In a turbocharger's bearing bore, 10 mm wide, two floating bushes must stay under their oil feeds without grooves in the bore to locate them. This piece keeps them apart.

Measured from the shaft's shoulder, the feeds are at 3.1 and 23.5 mm, and a stop on the shaft closes the space at 26.6 mm. The bushes are 6 mm long, and their end faces run from 6.8 to 9.3 mm across. The shaft between them is up to 5.97 mm thick and spins at 200,000 rpm. Oil leaves the bushes' inner ends and must escape through an opening in the lower half of the bore, from 10.8 to 18.3 mm. The piece may turn. 20,000 are made a year.

Its length does the work. At 14.3 mm the two bushes and the spacer fill 26.3 of the 26.6 mm, so the bushes have 0.3 mm of float and their middles stay within 0.25 mm of the feeds.

The load is slight, so free-cutting steel 11SMnPb30 serves, turned from bar and parted off. The outside is 9.8 mm, an easy fit in the bore. The 7.6 mm inside stays at least 0.6 mm clear of the shaft all round, yet leaves a wall that meets the bushes' end faces squarely.

Oil from the inner ends collects inside and needs a way out wherever the spacer comes to rest. Four 3 mm holes at mid-length do that: with one every quarter turn, at least one always faces the lower half. Along the bore they lie between 11.6 and 15 mm at either end of the float, inside the opening.

The part in CadQuery (millimetres):

```python
"""Bush spacer."""

import cadquery as cq

BUSH_L = 6
BUSH_Z = (31.8, 52.2)  # where each bush starts along the shaft, on a scale that has the shaft's shoulder at 31.7
BUSH_GAP = 0.1  # to the shaft's shoulder, to the stop on the shaft, and at the spacer
SPACER_D, SPACER_BORE, SPACER_HOLE, SPACER_HOLES = 9.8, 7.6, 3, 4
SPACER_L = BUSH_Z[1] - BUSH_Z[0] - BUSH_L - BUSH_GAP

spacer = cq.Workplane("XY").circle(SPACER_D / 2).circle(SPACER_BORE / 2).extrude(SPACER_L)

# lets out the oil from the bushes' inner ends
hole = cq.Workplane("YZ", origin=(0, 0, SPACER_L / 2)).circle(SPACER_HOLE / 2).extrude(SPACER_D)
for i in range(SPACER_HOLES):
    spacer = spacer.cut(hole.rotate((0, 0, 0), (0, 0, 1), i * 360 / SPACER_HOLES))

result = spacer
```
